- Carries one folding arm of a camera drone between two 2 mm decks.
- Datum: lower deck's top face, under the fold pin; x outward, z up. Upper deck's underside: z = 37.
- Pin: 5 mm, 30.3 long, across, at z = 7, with a 5.7 mm screw head on each end. The arm's knuckle is 19.8 wide.
- Lower deck: 4 mm hole at (-8.3, 0); notch 31.2 wide from x = -2.8 outward. Upper deck: 3 mm holes at (-14.5, ±13.4). Both: 2.9 mm holes at (-8, ±13) for M2.5 screws.
- Spread, the arm rises 4.5°. Its end, 28 across and centred 20 above the pin, needs a stop. The end is drafted: an upright ridge 5.3 from the pin, with faces that fall back 1° to both sides.
- Folded straight down, its heel needs a stop 5.6 outboard of the pin, between z = 1.8 and -2.5.
- Keep clear for a latch: radius 10 round x = -21, above z = 27.
- Load: 10.8 N m, lifting the arm.
- 8,000 yearly, outdoors.

The arm's moment has to pass from a pin and a stop face into two thin decks. A U-shaped aluminium die casting does this in one piece, and 8,000 a year pays for the tool.

Two cheeks, 20 mm apart at the foot, straddle the knuckle. Their front faces lean back 4.5°, square to the raised arm and 5.48 mm from the pin, so its drafted end lands along their inner edges. A 1.5 mm sill between the cheeks and a 2 mm chin below it, which drops into the lower deck's notch, make the stop for the folded arm.

Cast spigots enter the decks' holes, two above and one below. Over 39 mm between the decks' middles, 10.8 N m becomes 277 N of shear, or 23 MPa in the single lower one. Four M2.5 threads then only hold the decks on.

The cheeks are 5.5 mm thick, with pockets from outside that leave webs of 2 to 2.4 mm. Walls have 1° of draft. The pin's holes are reamed in line, and their outer ends are recessed for screw heads.

The part in CadQuery (millimetres):

```python
"""Hinge bracket."""

from math import cos, radians, tan
import cadquery as cq

SHEET = 2  # all flat plates
DRAFT = 1  # degrees
PITCH = {2: 0.4, 2.5: 0.45, 3: 0.5, 4: 0.7}
PIN_D = 5
PILLAR_L = 37
DIHEDRAL = 4.5
PIN_H = 7
SOCKET_FACE = 5.3
STOP_FACE = 5.6  # from the pin to the knuckle's flat heel, which meets the bracket's sill and chin with the arm folded
BRACKET_GAP, CHEEK_T, SILL_T = 20, 5.5, 1.5
CHIN_BACK = -2.5
CHIN_W = 30.6
CHIN_R = 1.5
BRACKET_FACE = SOCKET_FACE + (BRACKET_GAP / 2 + 0.4) * tan(radians(DRAFT))  # where the arm's drafted end meets the cheeks' inner edges
BRACKET_HEEL, BRACKET_BACK, BRACKET_WEB_Y, BRACKET_SEAT_Y, BRACKET_SEAT_D = -11.5, -21, 12.6, 15.2, 7.5
BRACKET_SCREW, BRACKET_THREAD = (-8, 13), 5
TOP_SPIGOT, SILL_SPIGOT, SPIGOT_H, SPIGOT_PLAY = (-14.5, 13.4, 3), (-8.3, 0, 4), 1.8, 0.1  # place and hole; they locate the bracket and take the arm's moment in shear
BRACKET_POCKETS = [[(-10.5, 10), (-5, 10), (-3, 13), (-10.5, 26.5), (-15.6, 26.5)], [(-0.2, 13), (3.2, 13), (1.4, 35), (-4.6, 35), (-4.6, 28), (-8.5, 28)]]
LEAN = tan(radians(DRAFT))


def pair(point):
    return [point, (point[0], -point[1])]


def about_y(half):
    return [*half, *[(-x, y) for x, y in reversed(half)]]


def lathe(points):
    """A solid of revolution about z, from its (radius, z) outline."""
    return cq.Workplane("XZ").polyline(points).close().revolve(360, (0, 0, 0), (0, 1, 0))


def tap_drill(size):
    return round(size - PITCH[size], 2)


def drill_depth(size, thread):
    return round(thread + 2 * PITCH[size], 1)


def tapped(size, thread):
    """A blind tapped hole below z = 0."""
    core, depth = tap_drill(size) / 2, drill_depth(size, thread)
    return lathe([(0, 0), (size / 2, 0), (size / 2, -thread), (core, -thread), (core, -depth), (0, -depth - 0.6 * core)])


def bracket_face(z):
    """Where the bracket's front face, square to the spread arm, lies at height z."""
    return BRACKET_FACE / cos(radians(DIHEDRAL)) - (z - PIN_H) * tan(radians(DIHEDRAL))


def bracket_side():
    return [(BRACKET_HEEL, 0), (bracket_face(0), 0), (bracket_face(PILLAR_L), PILLAR_L), (BRACKET_BACK, PILLAR_L), (BRACKET_BACK + 0.05, PILLAR_L - 1.5)]


def bracket_recesses():
    """The pockets and the screw seat in the outer face of the cheek at -y."""
    seat = cq.Solid.makeCone(
        BRACKET_SEAT_D / 2, BRACKET_SEAT_D / 2 + 0.2, 2,
        cq.Vector(0, -BRACKET_SEAT_Y, PIN_H), cq.Vector(0, -1, 0),
    )
    recesses = cq.Workplane(obj=seat)
    for points in BRACKET_POCKETS:
        profile = cq.Sketch().polygon([*points, points[0]]).vertices().fillet(0.8)
        pocket = (
            cq.Workplane("XZ", origin=(0, -BRACKET_WEB_Y, 0))
            .placeSketch(profile)
            .extrude(5, taper=-3)
            .faces(">Y").edges().fillet(0.5)
        )
        recesses = recesses.union(pocket)
    return recesses


def spigot(hole):
    """A cast spigot, with its lead-in, for a hole in a plate."""
    root = (hole - SPIGOT_PLAY) / 2
    tip = root - 2 * SPIGOT_H * LEAN
    return lathe([(0, 0), (root, 0), (tip, SPIGOT_H - 0.3), (tip - 0.3, SPIGOT_H), (0, SPIGOT_H)])


def bracket_blank():
    """The hinge bracket as cast."""
    inner, outer, spread = BRACKET_GAP / 2, BRACKET_GAP / 2 + CHEEK_T, PILLAR_L * LEAN
    channel = [(outer, 0), (outer + spread, PILLAR_L), (inner + spread, PILLAR_L), (inner, SILL_T)]
    side = cq.Workplane("XZ").polyline(bracket_side()).close().extrude(25, both=True)
    chin_l = STOP_FACE + 5 - CHIN_BACK
    chin = (
        cq.Workplane("XY", origin=(CHIN_BACK + chin_l / 2, 0, 0))
        .placeSketch(cq.Sketch().rect(chin_l, CHIN_W).vertices().fillet(CHIN_R))
        .extrude(SHEET, taper=2 * DRAFT)
        .mirror("XY")
    )
    sill_stop = cq.Workplane("XY", origin=(STOP_FACE, 0, 0)).box(6, 2 * inner, SILL_T + 1, centered=(False, True, False))
    chin_stop = cq.Workplane("XY", origin=(STOP_FACE, 0, -SHEET)).box(6, 2 * outer, SHEET, centered=(False, True, False))
    recesses = bracket_recesses()
    blank = (
        cq.Workplane("YZ")
        .polyline(about_y(channel)).close()
        .extrude(25, both=True)
        .intersect(side)
        .union(chin)
        .cut(sill_stop)
        .cut(chin_stop)
        .cut(recesses)
        .cut(recesses.mirror("XZ"))
    )
    for x, y in pair(TOP_SPIGOT[:2]):
        blank = blank.union(spigot(TOP_SPIGOT[2]).translate((x, y, PILLAR_L)))
    return blank.union(spigot(SILL_SPIGOT[2]).mirror("XY").translate((SILL_SPIGOT[0], SILL_SPIGOT[1], 0)))


pin_hole = cq.Workplane("XZ", origin=(0, 0, PIN_H)).circle(PIN_D / 2).extrude(25, both=True)
bracket = bracket_blank().cut(pin_hole)

# tapped from the top and from below
screw_hole = tapped(2.5, BRACKET_THREAD)
for x, y in pair(BRACKET_SCREW):
    bracket = bracket.cut(screw_hole.translate((x, y, PILLAR_L)))
    bracket = bracket.cut(screw_hole.mirror("XY").translate((x, y, 0)))

result = bracket
```
